A vending cabinet has a floor and sides made from one bent sheet, with rounded lower edges. Its two front posts stand right at the sides, where there is no flat floor under them. This piece carries both posts. Datum: top of the floor, mid-width.

- Side walls: inner faces at ±259 mm. The inside bend radius is 33.5 mm, so the floor is flat only to ±225.5 mm.
- Posts: 31.75 mm square, outer faces against the side walls, standing above the bend.
- Load: 700 N down each post when the cabinet rocks forward.
- The door's check rope ends in an eye for an M4 screw, on top, 100 mm left of the middle.
- Welded cabinet, indoors, mopped around.
- 120 a year.

The load has to travel from each post inward to the flat floor, so the piece is a short-ended beam across the whole width. I saw it from S235 tube, 31.75 x 38.1 x 1.6 mm. The width matches the posts, and the 38.1 mm height lifts their feet above the 33.5 mm bend.

Both ends are mitred at 45 degrees. The top keeps its full 518 mm, so each post stands on metal right out to the wall. The underside is 442 mm long and ends 4.6 mm before the bend begins.

At the post's inner face the mitre leaves an open channel about 32 mm high. The moment there is 700 N x 16 mm = 11 N m, or about 15 MPa. One 6 mm hole in the top wall takes a blind rivet nut for the rope, since a 1.6 mm wall is too thin for a thread. The sill is welded in and powder-coated with the frame.

The model, in CadQuery:

```python
"""Front sill. The origin is the tube's middle, 19.05 mm above the top of the floor."""

import cadquery as cq

SKIN = 1.52
POST = 31.75
TUBE_WALL = 1.6
TUBE_R = 3.5
RIVET_NUTS = {4: (6, 9, 11, 4.5, 4.7), 5: (7, 10, 13, 5.5, 5.6)}  # blind rivet nuts give thin walls their threads, by M size: hole, head, length, thread, neck
WIDTH = 521
X = WIDTH / 2
BEARER_H = 38.1
OUT_X = X - SKIN  # the posts' outer faces
CHECK_SILL_X = -100
NUT_HOLE = RIVET_NUTS[4][0]


def tube(w, h, length, wall=TUBE_WALL, r=TUBE_R):
    outer = cq.Workplane("XY").box(length, w, h).edges("|X").fillet(r)
    inner = cq.Workplane("XY").box(length, w - 2 * wall, h - 2 * wall).edges("|X").fillet(r - wall)
    return outer.cut(inner)


def mitred_outline():
    """Clears the shell's round edge."""
    top = OUT_X + BEARER_H / 2
    bottom = OUT_X - 3 * BEARER_H / 2
    return (
        cq.Workplane("XZ")
        .polyline([(-top, BEARER_H), (top, BEARER_H), (bottom, -BEARER_H), (-bottom, -BEARER_H)])
        .close()
        .extrude(POST, both=True)
    )


sill = tube(POST, BEARER_H, 2 * (OUT_X + BEARER_H)).intersect(mitred_outline())
nut_hole = (
    cq.Workplane("XY", origin=(CHECK_SILL_X, 0, BEARER_H / 2))
    .circle(NUT_HOLE / 2)
    .extrude(-(TUBE_WALL + 1))
)

result = sill.cut(nut_hole)
```
